- Carries a track's drive shaft out through a robot's hull and keeps water out.
- Datum: outer face of the hull's 5 mm mounting wall, on the shaft's axis; z outboard.
- Wall: 30.3 mm bore, and three 8.1 mm holes for the sleeves. Behind it is a gearbox with three M5 threads on a 22 mm radius. Screws with steel sleeves (8 mm, head 11 mm, head's underside at z 8) go in from outboard, with a copper sealing ring under each screw's head.
- On the side toward which the track pulls, the hull has a half-round trough, 66.6 mm across, and from z 59 a close saddle of 66.1 mm.
- Bearings 12 × 21 × 5 at z 4 and z 56; shaft seal 14 × 24 × 7 from z 61.5.
- A hub turns from z 70 on.
- O-ring 56 × 3 available for the wall joint.
- Track pull: 300 N at z 85, square to the shaft.
- Hosed down outside, dry inside. Four a year.

The pull acts outside both bearings, so the outer one sees 300 × 78.5 / 52 = 453 N. I put a 66 mm disc round its outer end, which lies in the saddle with 0.05 mm of play. The load then goes straight into the hull, and the long tube holds the bearings in line. On its seat the bearing presses with 453 / (21 × 5) = 4.3 MPa, which PA12 stands.

Printing in nylon powder gives the hollow flange and the waisted tube without tools. It doesn't give true seats or tight faces, so the bearing and seal seats, the disc's rim, the sleeves' holes and the O-ring's groove are machined, and the pores are sealed. Printing scatters by about 0.3 %, which on the rim's 33 mm radius is 0.1 mm, twice its play. The groove is 2.25 mm deep and squeezes the ring by a quarter.

A 30 mm pilot leads the flange into the wall with 0.15 mm of play, and the sleeves, with 0.05 mm in the wall's holes, centre it. The screws lie inside the O-ring, so the sleeves are glued into the housing, and the copper rings seal the screws. Three 11.5 mm holes run through the outer disc, so a driver reaches the screws from outboard. The housing ends at z 69, 1 mm short of the hub.

The part in CadQuery (millimetres):

```python
"""Drive housing."""

import math
import cadquery as cq

WAIST = 300
NECK = WAIST / 2
SLEEVE_GLUE = 0.1
BEARING_6801, BEARING_PRESS, BEARING_SHOULDER = (12, 21, 5), 0.05, 19
SHAFT_SEAL = (14, 24, 7)
INNER_BEARING_Y, OUTER_BEARING_Y, SEAL_Y = 154, 206, 211.5
HOUSING_R, HOUSING_T, HOUSING_TUBE, HOUSING_DISC, HOUSING_PILOT, HOUSING_END = 33, 17, 32, 10, 30, 219
HOUSING_SCREWS = [(22 * math.cos(math.radians(a)), 22 * math.sin(math.radians(a))) for a in (90, 210, 330)]  # the gearbox's three M5
HOUSING_SEAT = 8
HOUSING_COUNTERBORE = 11.5
PILOT_L = 4.5
HOUSING_SLEEVE = (8, 5.3)
HOUSING_RING = (56, 3)
RING_GROOVE = (4, 2.25)


def spin(*profile):
    """Turns a profile of radius and height about z."""
    return cq.Workplane("XZ").polyline(profile).close().revolve(360, (0, 0), (0, 1))


def bearing_bores(start):
    """Both bearing seats of an axle and the seal's seat outside them, each with its lead-in and shoulder."""
    _, d, w = BEARING_6801
    r, bore, seal = (d - BEARING_PRESS) / 2, BEARING_SHOULDER / 2, SHAFT_SEAL[1] / 2
    inner, outer, floor, end = (y - NECK for y in (INNER_BEARING_Y, OUTER_BEARING_Y, SEAL_Y, HOUSING_END))
    return spin((0, start), (r + 0.5, start), (r + 0.5, inner - 1), (r, inner), (r, inner + w), (bore, inner + w), (bore, outer), (r, outer), (r, outer + w), (r + 0.5, floor),
                (seal, floor), (seal, end - 0.5), (seal + 0.5, end), (0, end))


end, ring, (wide, deep), tube_r = HOUSING_END - NECK, sum(HOUSING_RING) / 2, RING_GROOVE, HOUSING_TUBE / 2
housing = spin(
    (0, -PILOT_L), (HOUSING_PILOT / 2 - 0.6, -PILOT_L), (HOUSING_PILOT / 2, 0.6 - PILOT_L), (HOUSING_PILOT / 2, 0),
    (ring - wide / 2, 0), (ring - wide / 2, deep), (ring + wide / 2, deep), (ring + wide / 2, 0), (HOUSING_R, 0), (HOUSING_R, HOUSING_T),
    (tube_r, HOUSING_T), (tube_r - 1.5, HOUSING_T + 3), (tube_r - 1.5, end - HOUSING_DISC - 7), (tube_r, end - HOUSING_DISC - 4), (tube_r, end - HOUSING_DISC),
    (HOUSING_R, end - HOUSING_DISC), (HOUSING_R, end), (HOUSING_R - 3, end), (HOUSING_R - 3, end - 7), (tube_r, end - 7), (tube_r, end), (0, end))

# the flange is hollow between its screws
bosses = cq.Workplane("XY").pushPoints(HOUSING_SCREWS).circle(HOUSING_COUNTERBORE / 2 + 2.2).extrude(HOUSING_T - 4)
hollow = (
    cq.Workplane("XY")
    .circle(ring - wide / 2 - 1.5)
    .circle(HOUSING_PILOT / 2 + 0.5)
    .extrude(HOUSING_T - 4)
    .cut(bosses)
)
housing = housing.cut(hollow).cut(bearing_bores(-PILOT_L))

# a driver reaches each screw through the outer disc
sleeves = cq.Workplane("XY").pushPoints(HOUSING_SCREWS).circle((HOUSING_SLEEVE[0] + SLEEVE_GLUE) / 2).extrude(HOUSING_SEAT)
counterbores = (
    cq.Workplane("XY")
    .workplane(offset=HOUSING_SEAT)
    .pushPoints(HOUSING_SCREWS)
    .circle(HOUSING_COUNTERBORE / 2)
    .extrude(end - HOUSING_SEAT)
)
housing = housing.cut(sleeves).cut(counterbores)

result = housing
```
